A robot's forearm is open on both flanks, with a belt drive on one side and a loop of cables on the other. Design the covers for the two openings.

Datum: the wrist axis in the joint face; y runs back along the forearm, z up, in mm. Both joint faces are alike and symmetrical about z = 0. Their half height is about 45 round the nose at y = 0, 54 near y = 200 and 48 at y = 273, where the casting steps outward. M3 threads, 6 deep, lie at y = -13 (z = ±39), y = 120 (±47) and y = 254 (±46).

The highest thing underneath is a spinning pulley flange, 30 across, at (138, 0): it stands 12.4 above the joint face. The leads reach 11.5. Users want two M3 bracket threads outside at (42, ±22.5); with the wrist straight, nothing underneath within 6 of their axes rises over 1. IP40, 0 to 40 °C, flame resistant, white. 1200 a year.

Because the joint faces are symmetrical, one shape can serve both flanks: turned half round about the forearm, it fits the other side. One mould then makes all 1200, in PC-ABS V0.

The crown stands 16.5 mm above the joint. With a 3 mm wall the ceiling is at 13.5 mm, 1.1 mm over the pulley flange. That is tight, but a higher crown would widen the wrist end.

The rear end stops 0.3 mm short of the casting's step and leans away from it, for draft and for growth with heat. The outer screws are 267 mm apart, and over 20 K the plastic grows about 0.25 mm more than aluminium, so the M3 screws have 3.6 mm holes. They stand in notches open to the side, which the mould forms without slides.

Brass inserts, set with heat, carry the two bracket threads. They are set flush with the crown, or up to 0.1 mm proud of it, so that a bracket bears on the brass. Were they sunk 1 mm, a bracket that lies flat would bear on plastic alone, and its screw would draw the insert out. A 0.4 mm chamfer round each insert takes the plastic that wells up as it is set. The holes in a bracket may be 3.4 mm at most, as the brass is only 4 mm across.

The bosses round the inserts are 8.8 mm across and hang down to 7.4 mm above the joint. With the wrist straight that clears all that lies there by 6.4 mm. But the leads reach 11.5 mm and move when the wrist bends, so they may rub on a boss. Before the mould is cut, a printed cover must be tried on the cable side through the wrist's whole range.

The part in FreeCAD (millimetres):

```python
"""Forearm cover, as it sits on the +x flank. Here x = 0 is the forearm's middle plane, and the joint face lies at x = 48."""

import math
import FreeCAD as App
import Part
from FreeCAD import Vector

STOCK = 2  # the solids run past the joint face by this or more, and are cut off there
DRAFT = 1.5  # degrees
HEAD_ROOM = 6
COVER_WALL, BOSS_WALL, COVER_SEAT = 3, 2.4, 3.5  # the screws' heads bear this far above the joint face
INNER_R, ROOT_R = 2.5, 1  # between a cover's walls, and at the root of a boss
COVER_HOLE = 3.6  # ISO 273 coarse, so that a cover can grow on its link
NOTCH_LONG, NOTCH_HIGH = 24, 40  # a screw stands in a notch that is open to the side
INSERT_LONG, INSERT_WALL, INSERT_SUNK, INSERT_ROOM = 6, 0.5, 0, 1  # brass heat-set inserts, how deep they are sunk (flush, so that a bracket bears on them), and the room under them
INSERT_MOUTH = 0.4  # a chamfer takes the plastic that wells up round an insert
THREAD = 3
FORK_OUT = 48
FORE_COVER_END = 273
FOREARM_ROWS = [(0, 46.5, 52.5, 45, 6, 64.5, 28, 12), (60, 51.5, 52.5, 50, 6, 64.5, 31.5, 12), (135, 55.5, 52.5, 53.5, 6, 64.5, 34, 12), (210, 56, 52, 54, 7, 64, 34, 13),
                (273, 54, 46, 51.5, 16, 60, 30, 22), (305, 51.4, 27, 50.6, 39, 52, 23, 41), (327, 50.2, 21, 49.7, 47, 50, 20.6, 47)]
FORE_COVER_SCREWS = [(y, side * z) for y, z in ((-13, 39), (120, 47), (254, 46)) for side in (-1, 1)]
FORE_COVER_TAPS = [(42, -22.5), (42, 22.5)]
OUT = Vector(1, 0, 0)


def rounded(corners):
    """A closed outline through corners (x, y, z, radius)."""
    points, ends, edges = [Vector(*c[:3]) for c in corners], [], []
    for k, p in enumerate(points):
        a, b, r = (points[k - 1] - p).normalize(), (points[(k + 1) % len(points)] - p).normalize(), corners[k][3]
        half = math.acos(a.dot(b)) / 2
        ends.append((p + a * (r / math.tan(half)), p + (a + b).normalize() * (r * (1 / math.sin(half) - 1)), p + b * (r / math.tan(half))))
    for k, arc in enumerate(ends):
        if corners[k][3]:
            edges.append(Part.Arc(*arc).toShape())
        edges.append(Part.LineSegment(arc[2], ends[(k + 1) % len(ends)][0]).toShape())
    return Part.Wire(edges)


def row_at(rows, s):
    """The row at s, on curves that pass through the given rows and never overshoot them."""
    rates = [[(v - u) / (b[0] - a[0]) for u, v in zip(a, b)] for a, b in zip(rows, rows[1:])]
    slopes = [rates[0], *([2 * p * q / (p + q) if p * q > 0 else 0 for p, q in zip(a, b)] for a, b in zip(rates, rates[1:])), rates[-1]]
    k = min(max(sum(r[0] <= s for r in rows) - 1, 0), len(rows) - 2)
    h = rows[k + 1][0] - rows[k][0]
    t = (s - rows[k][0]) / h
    return [(1 + 2 * t) * (1 - t) ** 2 * a + t * (1 - t) ** 2 * h * p + t * t * (3 - 2 * t) * b + t * t * (t - 1) * h * q for a, b, p, q in zip(rows[k], rows[k + 1], slopes[k], slopes[k + 1])]


def round_end(section):
    """Closes a loft with half a turn of its end section about the x axis."""
    upper = Part.Face(section).common(Part.makeBox(200, 2, 100, Vector(-100, -1, 0))).Faces[0]
    return upper.revolve(Vector(0, 0, 0), OUT, 180)


def turned(profile, at):
    """A solid of revolution about the line through a point along x, from (radius, height) corners."""
    points = [at + Vector(h, r, 0) for r, h in profile]
    return Part.Face(Part.makePolygon(points + points[:1])).revolve(at, OUT, 360)


def notch(screw, wide, floor):
    """A drafted slot of that width at the screw's seat, which stands on floor and runs outward from the screw."""
    at = Vector(FORK_OUT, *screw)
    inside = Vector(FORK_OUT, min(max(at.y, 0), FORE_COVER_END), 0)
    along = (at - inside).normalize()
    across = OUT.cross(along)

    def outline(height):
        r = wide / 2 + (height - COVER_SEAT) * math.tan(math.radians(DRAFT))
        near = at + OUT * height
        far = near + along * NOTCH_LONG
        side = across * r
        return Part.Wire([
            Part.LineSegment(near - side, far - side).toShape(),
            Part.Arc(far - side, far + along * r, far + side).toShape(),
            Part.LineSegment(far + side, near + side).toShape(),
            Part.Arc(near + side, near - along * r, near - side).toShape(),
        ])

    return Part.makeLoft([outline(floor), outline(NOTCH_HIGH)], True, True)


def insert_seats():
    return [Vector(FOREARM_ROWS[0][5] - INSERT_SUNK, *p) for p in FORE_COVER_TAPS]


def cover_outside(skin):
    """The skin less the screws' notches and holes, and the seats of the inserts."""
    r, deep = THREAD / 2 + INSERT_WALL, INSERT_LONG + INSERT_ROOM
    notches = [notch(p, HEAD_ROOM, COVER_SEAT) for p in FORE_COVER_SCREWS]
    holes = [Part.makeCylinder(COVER_HOLE / 2, 2 * STOCK + COVER_SEAT + 1, Vector(FORK_OUT - 2 * STOCK, *p), OUT) for p in FORE_COVER_SCREWS]
    seats = [turned([(0, -deep), (r, -deep), (r, -INSERT_MOUTH), (r + INSERT_MOUTH + 0.1, 0.1), (0, 0.1)], p) for p in insert_seats()]
    return skin.cut(notches).cut(holes).cut(seats)


def touches(shape, edge):
    """Whether the middle of an edge lies on the surface of a solid."""
    middle = Part.Vertex(edge.valueAt((edge.FirstParameter + edge.LastParameter) / 2))
    return shape.Shells[0].distToShape(middle)[0] < 0.01


def cover_inside(room):
    """The room less the walls round the notches and the bosses of the inserts."""
    r, deep = THREAD / 2 + INSERT_WALL + BOSS_WALL, INSERT_LONG + INSERT_ROOM + 0.7 * COVER_WALL
    walls = [notch(p, HEAD_ROOM + 2 * BOSS_WALL, -3 * STOCK) for p in FORE_COVER_SCREWS]
    bosses = [turned([(0, -deep), (r, -deep), (r + 0.3, INSERT_SUNK), (0, INSERT_SUNK)], p) for p in insert_seats()]
    inside = room
    for features in (walls, bosses):
        before = inside
        inside = before.cut(features)
        # the roots, where the features meet the room's own faces
        roots = [e for e in inside.Edges if e.CenterOfMass.x > FORK_OUT and any(touches(f, e) for f in features) and touches(before, e)]
        inside = inside.makeFillet(ROOT_R, roots)
    return inside


def forearm_section(y, crown, edge_x, edge_z, edge_r, side_x, side_z, side_r, wall=0.0):
    right = [(edge_x - wall / 2, edge_z - wall, max(edge_r - wall, 3)), (side_x - wall, side_z - wall / 4, side_r - wall * 1.2)]
    right += [(x, -z, r) for x, z, r in right[::-1]]
    return rounded([(0, y, crown - wall, 0), *[(x, y, z, r) for x, z, r in right], (0, y, wall - crown, 0), *[(-x, y, z, r) for x, z, r in right[::-1]]])


def forearm_body(wall=0.0, end=FOREARM_ROWS[-1][0], count=27):
    """The forearm with both its covers, or the room inside them."""
    sections = [forearm_section(*row_at(FOREARM_ROWS, end * k / (count - 1)), wall=wall) for k in range(count)]
    body = Part.makeLoft(sections, True, False, False, 8)
    return body.fuse(round_end(forearm_section(*FOREARM_ROWS[0], wall=wall)))


def beyond_seam(x, end):
    """All that lies outside x and ahead of a cover's rear end, which leans by the draft."""
    corners = [Vector(x, -60, -70), Vector(80, -60, -70), Vector(80, end[1], -70), Vector(x, end[0], -70)]
    return Part.Face(Part.makePolygon(corners + corners[:1])).extrude(Vector(0, 0, 140))


def forearm_cover_body(wall=0.0):
    body = forearm_body(wall, 300) if wall else forearm_body()
    body = body.common(beyond_seam(FORK_OUT - STOCK - bool(wall), (FORE_COVER_END - wall - 0.3, FORE_COVER_END - wall - 1.1))).Solids[0]
    if wall:
        rear = max(body.Faces, key=lambda f: f.CenterOfMass.y)
        body = body.makeFillet(INNER_R, [e for e in rear.Edges if e.CenterOfMass.x > FORK_OUT])
    return body


skin = forearm_cover_body()
room = forearm_cover_body(COVER_WALL)

shell = cover_outside(skin).cut(cover_inside(room))
result = shell.common(Part.makeBox(40, 400, 140, Vector(FORK_OUT, -60, -70)))
Part.show(result)
```
